Every air tank we sell carries its pressure rating and serial number, and these must stay legible for the tank's whole life. Design the plate that bears them; we need 3,000 a year.

It lies against a flat mild steel seat, 130 mm wide, 100 mm high and 2.5 mm thick, on the outside of the tank. The text needs a clear field of 105 x 75 mm. The plate must not overhang the seat. The tank stands indoors but is hosed down and wiped with solvents. It is powder coated all over after the plate is on, and the plate is masked for that. Someone may lean on it with 500 N, which the seat carries from behind. Hands brush past its edges.

The text has to outlast water, solvents and wiping, so the plate is bare stainless steel 304 with no paint to lose.

At 120 x 85 mm it leaves a border of 7.5 mm at the sides and 5 mm above and below the text field. On the seat it stays 5 mm inside the side edges and 7.5 mm inside the top and bottom, so nothing overhangs.

The seat backs the whole plate and takes the push, so 1 mm is thick enough. It is also thin enough to spot weld to the 2.5 mm seat, which needs no holes or rivets.

The corners are rounded to 5 mm and the edges deburred, because hands pass over them. The outline is laser cut from sheet, which needs no tool of its own.

The part in build123d (millimetres):

```python
"""Data plate."""

from build123d import *

CORNER_R = 5
PLATE_W, PLATE_H, PLATE_T = 120, 85, 1

with BuildPart() as plate:
    with BuildSketch():
        RectangleRounded(PLATE_W, PLATE_H, CORNER_R)
    extrude(amount=PLATE_T)

result = plate.part
```
